Back plate of a plunger pump. x from the centre line, z from the lower edge.

Front:
- Heated valve block: M4 at ±13, z 28; 4 mm pins at ±13, z 11.
- Screw bearing: M4 at ±11, z 200 and 222; pins at ±11, z 211.
- Motor bracket: M4 at ±11, z 250.
- Rail: M3 at x 0, z 97.5 to 172.5 by 25.
- Sensors: M3 at x −25, 7.5 either side of z 86 and 184.
- Bumpers: M5 at x 21, z 90 and 180.
- Earth: M4 at −28, z 278.

Rear: the carrier lies flat from z 70 to 236, with M5 screws at ±27, z 123 and 218.

Casing, 68 wide inside, roof at z 333: M3 into both edges at z 50 and 266. Cable plates: M3 into the left edge at z 7 and 31, into the top at x −28 and −12.

On a clog, 1,070 N acts along z, 54 mm in front. The plunger tolerates 0.5 mm of misalignment. 300 a year.

The plate keeps barrel and drive in line while the plunger's thrust tries to bend it. It is milled from 6061, 68 x 332 mm, and 14 mm thick.

The thrust acts 61 mm from the plate's middle, so it bends with 65 N m. Stiffness goes with thickness cubed: 8 mm would be 5.4 times as flexible. At 14 mm the plunger is estimated to see 0.48 mm against the 0.5 allowed, which has to be tested.

Holes and slots for both pairs of pins are cut in one set-up, as they set the pump's line. Each slot lies across the thrust, so both pins bear it. The screws for valve block, bearing and motor bracket come from behind and are countersunk. The bearing's must be, as the carrier covers them; the others lie clear of it and are sunk alike.

Threads for rail, sensors and bumpers are blind, 8 mm deep. Those in the edges lie 4 mm from the back.

CAD program (CadQuery, mm):

```python
"""Pump plate."""

import cadquery as cq

PITCH = {3: 0.5, 4: 0.7, 5: 0.8, 6: 1.0}  # ISO metric coarse
CLEARANCE = {3: 3.4, 4: 4.5, 5: 5.5, 6: 6.6}
COUNTERSINK = 2.24  # ISO 10642 head over thread diameter
DOWEL_D = 4  # ISO 2338; this plate's holes go right through
DOWEL_SLOT = (6, 4.03)  # the other piece has a hole for one pin of each pair and this slot for the second
RAIL_PITCH = 25
SENSOR_GAP = 13
SENSOR_HOLES = 15
BUMPER_D = 18
MOTOR_PLATE_T = 8
PUMP_Z, PUMP_H, PUMP_W = 397, 332, 68
PUMP_T, PUMP_THREAD_DEEP = 14, 8
EDGE_SCREW_Y = PUMP_T - 4  # the screws in its edges
PUMP_SCREWS = [(x, z) for x in (-27, 27) for z in (520, 615)]
SHROUD_SCREW_Z = (447, 663)
LOOM_PLATE_SCREW_X = (-28, -12)
LEAD_PLATE_SCREW_Z = (404, 428)
STROKE = 40
PLUNGER_MID = 532
PUMP_RAIL_L = 90
PUMP_CARRIAGE = (44, 11, 32)
PUMP_SENSOR_X = -25
PUMP_BUMPER_X = 21
PUMP_BLOCK_Z = 590
PUMP_BACK_SCREWS = 22
PUMP_FOOT_H = 36
PUMP_FOOT_SCREWS = 22
PUMP_MOTOR_Z = 651
VALVE_Z = 402
VALVE_SCREW = (13, 23)
VALVE_DOWEL_Z = 6
PUMP_EARTH = (-28, 675)
UP = cq.Workplane("XY", origin=(0, 0, PUMP_H))
FRONT = cq.Workplane("XZ")
REAR = cq.Workplane("ZX", origin=(0, PUMP_T, 0))
LEFT = cq.Workplane("ZY", origin=(-PUMP_W / 2, 0, 0))
RIGHT = cq.Workplane("YZ", origin=(PUMP_W / 2, 0, 0))


def grid(dx, dy, x=0, y=0):
    """The corners of a rectangle, or the ends of a line, about x, y."""
    return [(x + i, y + j) for i in sorted({-dx / 2, dx / 2}) for j in sorted({-dy / 2, dy / 2})]


def row(count, step):
    return [(k - (count - 1) / 2) * step for k in range(count)]


def rail_holes(length, sides):
    return [(u, a) for a in sides for u in row(int((length - 10) // RAIL_PITCH) + 1, RAIL_PITCH)]


def bumper_spots(travel, carriage, a):
    return grid(travel + carriage + BUMPER_D, 0, 0, a)


PUMP_SENSORS = grid(STROKE + PUMP_CARRIAGE[2] + 2 * SENSOR_GAP, 0, 0, -PUMP_SENSOR_X)
PUMP_BUMPERS = bumper_spots(STROKE, PUMP_CARRIAGE[2], -PUMP_BUMPER_X)
HEATER_SCREWS = grid(2 * VALVE_SCREW[0], 0, 0, VALVE_SCREW[1])
HEATER_DOWELS = grid(2 * VALVE_SCREW[0], 0, 0, VALVE_DOWEL_Z)
PUMP_FOOT_HOLES, PUMP_FOOT_DOWELS = (grid(PUMP_BACK_SCREWS, apart, 0, PUMP_FOOT_H / 2) for apart in (PUMP_FOOT_SCREWS, 0))
PUMP_BACK_HOLES = [(x, PUMP_BLOCK_Z + z) for x, z in PUMP_FOOT_HOLES] + grid(PUMP_BACK_SCREWS, 0, 0, PUMP_MOTOR_Z - MOTOR_PLATE_T / 2)
PUMP_DOWELS = [(x, VALVE_Z + z) for x, z in HEATER_DOWELS], [(x, PUMP_BLOCK_Z + z) for x, z in PUMP_FOOT_DOWELS]


def low(spots):
    return [(x, z - PUMP_Z) for x, z in spots]


def slid(spots):
    return low([(-a, PLUNGER_MID + u) for u, a in spots])


def tap(part, face, spots, size, depth):
    """A blind thread over its tapping hole."""
    return (
        part.copyWorkplane(face)
        .pushPoints(spots)
        .hole(size - PITCH[size], depth + 2 * PITCH[size])
        .pushPoints(spots)
        .hole(size, depth)
    )


plate = cq.Workplane("XY").box(PUMP_W, PUMP_T, PUMP_H, centered=(True, False, False))

sensor_holes = [hole for sensor in PUMP_SENSORS for hole in grid(SENSOR_HOLES, 0, *sensor)]
plate = tap(plate, FRONT, slid(rail_holes(PUMP_RAIL_L, [0]) + sensor_holes), 3, PUMP_THREAD_DEEP)
plate = tap(plate, FRONT, slid(PUMP_BUMPERS), 5, PUMP_THREAD_DEEP)
plate = tap(plate, FRONT, low([PUMP_EARTH]), 4, PUMP_THREAD_DEEP)
plate = plate.copyWorkplane(FRONT).pushPoints(low(PUMP_SCREWS)).hole(5)

back_screws = low(PUMP_BACK_HOLES + [(x, VALVE_Z + z) for x, z in HEATER_SCREWS])
plate = (
    plate.copyWorkplane(REAR)
    .pushPoints([(z, x) for x, z in back_screws])
    .cskHole(CLEARANCE[4], COUNTERSINK * 4, 90)
)

# the slots lie across the screw's thrust, so both pins bear it
holes, slots = zip(*(low(pair) for pair in PUMP_DOWELS))
plate = (
    plate.copyWorkplane(FRONT)
    .pushPoints(list(holes))
    .hole(DOWEL_D)
    .pushPoints(list(slots))
    .slot2D(*DOWEL_SLOT)
    .cutBlind(-PUMP_T)
)

plate = tap(plate, LEFT, [(z - PUMP_Z, EDGE_SCREW_Y) for z in SHROUD_SCREW_Z + LEAD_PLATE_SCREW_Z], 3, 7)
plate = tap(plate, RIGHT, [(EDGE_SCREW_Y, z - PUMP_Z) for z in SHROUD_SCREW_Z], 3, 7)
plate = tap(plate, UP, [(x, EDGE_SCREW_Y) for x in LOOM_PLATE_SCREW_X], 3, 7)

result = plate
```
